In our outrunner motor, fourteen magnets spin round the stator. This ring holds them from outside and closes their magnetic circuit.

Take the bell cap's shoulder as zero and measure down. The cap's spigot, 25.66 mm in diameter, runs from 0 to 3 mm. The magnets, bonded in a circle of the same outside diameter, run from 1.5 to 13.5 mm. Each is 4.2 mm wide, and the mean field at its face is about 0.8 T. The fixed base begins at 15.5 mm, and the rotor can move 0.1 mm along its axis, away from the base. The cap's rim is 27.8 mm across; keep everything within 30 mm.

It turns at 7,250 rpm outdoors. At that speed each magnet pulls outward with 4 N. We need 40,000 a year, running true enough to balance.

Magnetism sets the wall here, since strength hardly matters: fourteen magnets at 4 N give a hoop force of 56 / 6.3 = 9 N, under 1 MPa.

Half of each magnet's flux runs sideways through the ring. With 2.1 mm of magnet feeding a 1.05 mm wall, 0.8 T becomes 1.6 T. Mild steel carries that, though it nears saturation where a magnet faces a stator tooth squarely. Aluminium would hold the magnets but not close the circuit. The wall brings the outside to 27.8 mm, flush with the cap.

The bore is 25.7 mm, which leaves 0.04 mm on the diameter for adhesive at the spigot and magnets. The ring is 15 mm long, so it covers the magnets at both ends and stops 0.5 mm short of the base. It is turned and bored from tube in one chucking, so inside and outside run true to each other, and the outside is painted against rust. The bore is left bare for the adhesive, so once the magnets are bonded, the steel that still shows between and below them needs a thin coat of varnish.

The model, in build123d:

```python
"""Flux ring. z = 0 is the face on which the motor stands, 20.5 mm below the cap's shoulder; z points up, toward the cap."""

from build123d import *

MOTOR_D = 27.8
BASE_H = 5
RING_BORE = 25.7
RING_H = 15
RING_GAP = 0.5
RING_TOP = BASE_H + RING_GAP + RING_H


def polygon(points, plane=Plane.XY, corner=0):
    with BuildSketch(plane) as outline:
        with BuildLine():
            Polyline(*points, close=True)
        make_face()
        if corner:
            fillet(outline.vertices(), corner)
    return outline.sketch


def ring_section(bore, d, z0, z1):
    return polygon([(bore / 2, z0), (d / 2, z0), (d / 2, z1), (bore / 2, z1)], Plane.XZ)


with BuildPart() as ring:
    revolve(ring_section(RING_BORE, MOTOR_D, RING_TOP - RING_H, RING_TOP))

result = ring.part
```
